Two 8 mm steel plates along the front of a driverless truck must stay 24 mm apart, because safety scanners look out through the slot between them. At eight places an M8 screw draws the plates together with about 16 kN, and a distance piece there takes the force; that makes 200 a year. The nearest edge of the plates lies 14 mm from a screw's axis. The pieces sit low over a workshop floor and get dust and the odd splash.

A plain ring round the screw is all this needs. Its length is the slot, 24 mm, and its 9 mm bore passes the M8 screw freely.

The outside is my choice. At 18 mm it stays 5 mm inside the plates' nearest edge and hides little of the slot. With 0.5 mm edges inside and out, the end faces still measure 17 over 10 mm, so 16 kN presses them with about 108 MPa. Steel carries that without creeping; a plastic ring would slowly give way and let the screw go loose.

It is turned, drilled and parted from free-cutting bar, the quickest way to 200 short rings of equal length. Blackening is enough against dust and a splash.

The part in FreeCAD (millimetres):

```python
"""Skid spacer."""

import FreeCAD as App
import Part
from FreeCAD import Vector

CLEAR = {3: 3.4, 4: 4.5, 5: 5.5, 6: 6.6, 8: 9.0, 10: 11.0, 12: 13.5}
LIP_Z = 76
SKID_Z = 44
LIP_T = 8


def turned(*profile):
    """A round piece from its half section (r, z)."""
    points = [Vector(r, 0, z) for r, z in profile]
    face = Part.Face(Part.makePolygon(points + points[:1]))
    return face.revolve(Vector(0, 0, 0), Vector(0, 0, 1), 360)


d = 18
bore = CLEAR[8]
length = LIP_Z - SKID_Z - LIP_T
edge = 0.5

r, b = d / 2, bore / 2

result = turned((b + edge, 0), (r - edge, 0), (r, edge), (r, length - edge), (r - edge, length), (b + edge, length), (b, length - edge), (b, edge))
Part.show(result)
```
